- Base of a hip drive: joins gearbox, motor cap, cover and belt bracket.
- Datum: hip axis; z = 0 toward the wearer, z outward, y up.
- Gear housing: 66 mm across, face at z = 3, six M3 threads on a 57.5 circle. Its 52 mm bearing reaches down to z = 1.5 and must be held in.
- Output arm turns 0.5 mm inboard of z = 0; its 48 mm magnet enters the bore.
- Angle sensor board, 9 x 14 x 0.8, at y = 34, z = 0.9.
- Motor cap: bore 90.5, flange 103 at z = 5, six M2.5 on a 98 circle, the first on the x axis; between them the flange is cut back to 93.6.
- Bracket at z = 0: M4 at x = ±26, y = 61 and 85; tub 40 x 22, corners 5, at y = 73, 1.4 deep.
- Driver board at z = 9.5, M2.5 at (±26, 69); its cable socket, 12.7 x 7.4 at y = 73, reaches through the plate into the tub.
- Cover's inside: radius 53.5 round the axis, 38.5 round y = 67; M2 at top and bottom, z = 7.
- Arm stop: M4 at radius 48.5, 60° from straight down, either side.
- Load: 17 N m, plus 15 N m tilting. Splashes.
- 1,000 a year.

Many neighbours locate on this plate, so their seats should all be cut in one piece in few set-ups. It is milled from 6061.

The outline is the cover's inside less 0.35 mm, with a groove in its 5 mm edge for a 2 mm sealing cord. Inside the rim the floor is pocketed to 1.6 mm. A 67 mm pad stays 3 mm thick to seat the gear housing. The centre is stepped from 52 to 49 mm, and this lip keeps the bearing in while the magnet still passes.

The housing screws are countersunk from the wearer's side, because the arm sweeps 0.5 mm away. At 17 N m each carries 17 / 0.02875 / 6 = 99 N.

A low spigot, 90.46 mm across, centres the motor cap. Two rails 6.2 mm high give the M4 bracket threads their length, and posts lift the driver board to 9.5 mm. Stop threads on both sides let one plate serve left and right. They go right through, so an M4 x 5 set screw must plug the spare one against splashes.

CAD program (CadQuery, mm):

```python
"""Side plate."""

import math
import cadquery as cq

PITCH = {2: 0.4, 2.5: 0.45, 3: 0.5, 4: 0.7, 5: 0.8, 6: 1}
CLEAR = {2: 2.4, 2.5: 2.9, 3: 3.4, 4: 4.5, 5: 5.5, 6: 6.6}
SINK = 2.24  # countersunk head over thread, ISO 10642


def circle_of(radius, count, first=0):
    return [(radius * math.cos(a), radius * math.sin(a)) for a in (math.radians(first + 360 * k / count) for k in range(count))]


def mirrored(*points):
    return [(s * x, y) for x, y in points for s in (1, -1)]


FRAME_Z = 73
BRACKET_Y = (FRAME_Z - 33, FRAME_Z + 33)
MOUNT_X, MOUNT_ROWS = 26, (FRAME_Z - 12, FRAME_Z + 12)
MOUNTS = mirrored(*((MOUNT_X, y) for y in MOUNT_ROWS))
TUB = (40, 22)
TUB_R = 5
TUB_PLAY = 0.05
COVER_R, COVER_TOP_R, COVER_TOP_Y = 55, 40, 67
COVER_WALL = 1.5
COVER_SCREW_Z = 7
COVER_LUG = (8, 4.5)
PLATE_T, PLATE_WEB, PLATE_PAD_D, PLATE_PLAY = 3, 1.6, 67, 0.35
CORD_Z = 2.05
CORD_GROOVE = (2.7, 1.1)
RIM_Z, RAIL_Z, SPIGOT_BORE = 5, 6.2, 88
RAIL_W, POST_D, DRIVER_Z = 8, 6, 9.5
BAY_HALF = [(MOUNT_X - RAIL_W / 2, 53), (MOUNT_X - RAIL_W / 2, 92), (9, 100)]  # the hollow under the driver board
BAY_LOW_R, BAY_TOP_R = 5, 8
POSTS = mirrored((MOUNT_X, 69))
NOTCH_X, NOTCH_W = -3.5, 14  # the leads leave the motor under the cap's rim
ANGLE_BOARD = (9, 14)
ANGLE_Y = 34
ANGLE_Z = 0.9
ANGLE_R = 2
ANGLE_PLAY = 0.15
EXTENSION_STOPS = [circle_of(48.5, 1, a)[0] for a in (-30, -150)]
MAIN_BEARING = (40, 52, 7)
LIP_Z = 1.5
LIP_D = 49
HUB_CIRCLE = 28.75
HUB_SCREWS = circle_of(HUB_CIRCLE, 6)
CAP_BORE = 90.5
CAP_FLANGE_D = 103
CAP_SCREWS = circle_of(49, 6)

PLATE_R, PLATE_TOP = COVER_R - COVER_WALL - PLATE_PLAY, COVER_TOP_Y + COVER_TOP_R - COVER_WALL - PLATE_PLAY
SPIGOT_D, POST_TAP = CAP_BORE - 0.04, 6


def level(z):
    return cq.Workplane("XY", origin=(0, 0, z))


def teardrop(z, big, small, apart):
    lean = math.asin((big - small) / apart)
    across, up = math.cos(lean), math.sin(lean)
    low, high = (big * across, big * up), (small * across, apart + small * up)
    return (
        level(z)
        .moveTo(-low[0], low[1])
        .threePointArc((0, -big), low)
        .lineTo(*high)
        .threePointArc((0, apart + small), (-high[0], high[1]))
        .close()
    )


def plate_outline(z, inset=0):
    return teardrop(z, PLATE_R - inset, PLATE_TOP - COVER_TOP_Y - inset, COVER_TOP_Y)


def rounded_block(points, z, length, width, height, radius):
    return level(z).pushPoints(points).rect(length, width).extrude(height).edges("|Z").fillet(radius)


def drill_depth(m, thread):
    return thread + 3 * PITCH[m]


def tapped(m, thread):
    """A thread that ends in its core hole, which ends in the drill's point."""
    core, end = m - PITCH[m], drill_depth(m, thread)
    return (
        cq.Workplane("XZ")
        .polyline([(0, 0), (m / 2, 0), (m / 2, -thread), (core / 2, -thread), (core / 2, -end), (0, -end - 0.18 * core)])
        .close()
        .revolve(360, (0, 0, 0), (0, 1, 0))
    )


inner, outer, (low, high) = MOUNT_X - RAIL_W / 2, MOUNT_X + RAIL_W / 2, MOUNT_ROWS
rail = [
    (PLATE_R, BRACKET_Y[0]),
    (PLATE_R, low),
    (outer + RAIL_W, low + RAIL_W),
    (outer, high + RAIL_W / 2),
    (inner, high + RAIL_W / 2),
    (inner, BRACKET_Y[0]),
]
rails = (
    level(RIM_Z)
    .polyline(rail)
    .close()
    .extrude(RAIL_Z - RIM_Z)
    .edges("|Z and >Y")
    .fillet(3)
    .mirror("YZ", union=True)
    .intersect(plate_outline(RIM_Z, 0.5).extrude(RAIL_Z - RIM_Z))
    .cut(level(RIM_Z).circle(CAP_FLANGE_D / 2 + 0.5).extrude(RAIL_Z - RIM_Z))
)
lugs = rounded_block(
    [(0, PLATE_TOP), (0, -PLATE_R)], RIM_Z, COVER_LUG[0], 2 * COVER_LUG[1], DRIVER_Z - RIM_Z, 1
).intersect(plate_outline(RIM_Z).extrude(DRIVER_Z - RIM_Z))
bay = (
    level(PLATE_WEB)
    .polyline([*BAY_HALF, *[(-x, y) for x, y in BAY_HALF[::-1]]])
    .close()
    .extrude(RAIL_Z)
    .edges("|Z and (not <Y)")
    .fillet(BAY_TOP_R)
    .edges("|Z and <Y")
    .fillet(BAY_LOW_R)
)
angle_pocket = rounded_block(
    [(0, ANGLE_Y)], ANGLE_Z, *(size + 2 * ANGLE_PLAY for size in ANGLE_BOARD), PLATE_T, ANGLE_R + ANGLE_PLAY
)
tub = rounded_block([(0, FRAME_Z)], 0, *(size + 2 * TUB_PLAY for size in TUB), PLATE_WEB, TUB_R + TUB_PLAY)
cord_low = CORD_Z - CORD_GROOVE[0] / 2
cord = (
    plate_outline(cord_low, -1)
    .extrude(CORD_GROOVE[0])
    .cut(plate_outline(cord_low, CORD_GROOVE[1]).extrude(CORD_GROOVE[0]))
)

part = (
    plate_outline(0)
    .extrude(RIM_Z)
    .union(level(RIM_Z).circle(SPIGOT_D / 2).circle(SPIGOT_BORE / 2).extrude(RAIL_Z - RIM_Z))
    .union(rails)
    .union(lugs)
    .union(level(RIM_Z).pushPoints(POSTS).circle(POST_D / 2).extrude(DRIVER_Z - RIM_Z))
    .cut(level(PLATE_WEB).circle(SPIGOT_BORE / 2).extrude(RAIL_Z))
    .cut(bay)
    .cut(level(PLATE_WEB).center(NOTCH_X, SPIGOT_D / 2).rect(NOTCH_W, 20).extrude(RAIL_Z))
    .union(level(PLATE_WEB).circle(PLATE_PAD_D / 2).extrude(PLATE_T - PLATE_WEB))
    .cut(angle_pocket)
    .cut(tub)
    .cut(cord)
)

part = (
    part.copyWorkplane(level(PLATE_T))
    .pushPoints([(0, 0)])
    .cboreHole(LIP_D, MAIN_BEARING[1], PLATE_T - LIP_Z)
    .copyWorkplane(cq.Workplane(cq.Plane((0, 0, 0), (1, 0, 0), (0, 0, -1))))
    .pushPoints(HUB_SCREWS)
    .cskHole(CLEAR[3], SINK * 3, 90, PLATE_T)
)

# cover screws at the top and the bottom
for y, way in ((PLATE_TOP, 1), (-PLATE_R, -1)):
    rim = cq.Workplane(cq.Plane((0, y, COVER_SCREW_Z), (1, 0, 0), (0, way, 0)))
    part = part.copyWorkplane(rim).pushPoints([(0, 0)]).hole(2, COVER_LUG[1])

part = (
    part.copyWorkplane(level(RIM_Z))
    .pushPoints(CAP_SCREWS)
    .hole(2.5, RIM_Z)
    .copyWorkplane(level(RIM_Z))
    .pushPoints(EXTENSION_STOPS)
    .hole(4, RIM_Z)
    .copyWorkplane(level(RAIL_Z))
    .pushPoints(MOUNTS)
    .hole(4, RAIL_Z)
)
for x, y in POSTS:
    part = part.cut(tapped(2.5, POST_TAP).translate((x, y, DRIVER_Z)))

result = part
```
